Two screened cables run side by side over a bare steel shelf, and their folded-back braids must stay pressed against it for years, to earth them. Please design one clamp for both. The cables may differ: each can be anything from 5.5 to 7 mm thick.

Measured from an M3 thread in the shelf, the cables' centres lie 7.94 to either side. The screw's head is 5.6 across. Identical clamps follow every 31.76 along the row, so this one may be 31 long at most. Along the cables there is 7.5 of flat shelf towards the front and 8 to a wall behind. Height is free up to 26. Indoor use; 600,000 a year.

A stiff bar would sit on a 7 mm cable and miss a 5.5 mm one beside it by 1.5 mm. So the clamp is a spring strip with two leaves that move independently, one over each cable, and a flat seat between them for the screw.

It is stamped from 0.2 mm stainless spring steel, type 301, then tumbled to take off sharp edges. At 12 mm wide it fits the shelf, and at 29 mm long it leaves 2.76 mm to the next clamp.

There is room for a 5 mm circle under each empty leaf. A 5.5 mm cable therefore lifts it by about 0.5 mm and a 7 mm one by about 2 mm. I estimate 6 N on the thin cable. On the thick one the leaf would give 27 N if it stayed elastic, but it doesn't: 27 N at 5.1 mm from the edge of the screw's head makes about 1,700 MPa in a strip of 12 x 0.2 mm, and full-hard 301 yields at about 1,000. So the leaf bends a little for good and presses with perhaps 20 N. It goes on holding that cable, but would press a thinner one less, so a thinner cable that takes its place gets a new clamp. The strip must be ordered full hard, and both forces are to be tested. The roof falls 6 degrees outward when empty and comes level as a cable lifts it.

The seat stays flat to 2.9 mm from the centre, just enough for the screw's head, and its hole is 3.4 mm.

CAD program (CadQuery, mm):

```python
"""Screen clamp."""

from math import cos, radians, sin, tan
import cadquery as cq

PORT_PITCH = 15.88
PORTS = [-PORT_PITCH / 2, PORT_PITCH / 2]
CLAMP_T, CLAMP_W, CLAMP_R, CLAMP_HOLE, CLAMP_L = 0.2, 12, 0.8, 3.4, 29
SEAT_X, SADDLE_X, SADDLE_H, SADDLE_R, SADDLE_ANGLE, FLARE_Z = 3.8, 11.2, 5, 2.8, 70, 1.5
SADDLE_SLOPE = 6  # the roof falls outward, and comes level on the thinnest cable


def saddle_line():
    """Corners of the clamp's middle line, from the screw over the cable to the flared end."""
    low, slope = CLAMP_T / 2, radians(SADDLE_SLOPE)
    over_cable = SADDLE_H / 2 + (SADDLE_H / 2 + low) / cos(slope)
    inner, outer = (over_cable + (PORTS[1] - x) * tan(slope) for x in (SEAT_X, SADDLE_X))
    flare = SADDLE_X + (outer - FLARE_Z) / tan(radians(SADDLE_ANGLE))
    return [(0, low), (SEAT_X, low), (SEAT_X, inner), (SADDLE_X, outer), (flare, FLARE_Z), (CLAMP_L / 2, FLARE_Z)]


def bends(side):
    """Start, middle and end of each bend's arc on the upper (1) or lower (-1) face of the sheet."""
    points = [cq.Vector(x, z, 0) for x, z in saddle_line()]
    radii = [r + CLAMP_T / 2 for r in (CLAMP_R, CLAMP_R, SADDLE_R, CLAMP_R)]
    arcs = []
    for before, corner, after, r in zip(points, points[1:], points[2:], radii):
        back, ahead = (before - corner).normalized(), (after - corner).normalized()
        half = back.getAngle(ahead) / 2
        inward = (back + ahead).normalized()
        centre = corner + inward * (r / sin(half))
        turn = 1 if ahead.cross(back).z > 0 else -1  # 1 where the sheet bends upward
        scale = (r - side * turn * CLAMP_T / 2) / r
        on_line = (corner + back * (r / tan(half)), centre - inward * r, corner + ahead * (r / tan(half)))
        arc = [centre + (p - centre) * scale for p in on_line]
        arcs.append([(p.x, p.y) for p in arc])
    return arcs


profile = cq.Workplane("XZ").moveTo(0, 0)
for start, middle, end in bends(-1):
    profile = profile.lineTo(*start).threePointArc(middle, end)
profile = profile.lineTo(CLAMP_L / 2, FLARE_Z - CLAMP_T / 2).lineTo(CLAMP_L / 2, FLARE_Z + CLAMP_T / 2)
for start, middle, end in reversed(bends(1)):
    profile = profile.lineTo(*end).threePointArc(middle, start)

clamp = (
    profile.lineTo(0, CLAMP_T)
    .close()
    .extrude(CLAMP_W / 2, both=True)
    .mirror("YZ", union=True)
    .cut(cq.Workplane("XY").circle(CLAMP_HOLE / 2).extrude(SADDLE_H, both=True))
)

result = clamp
```
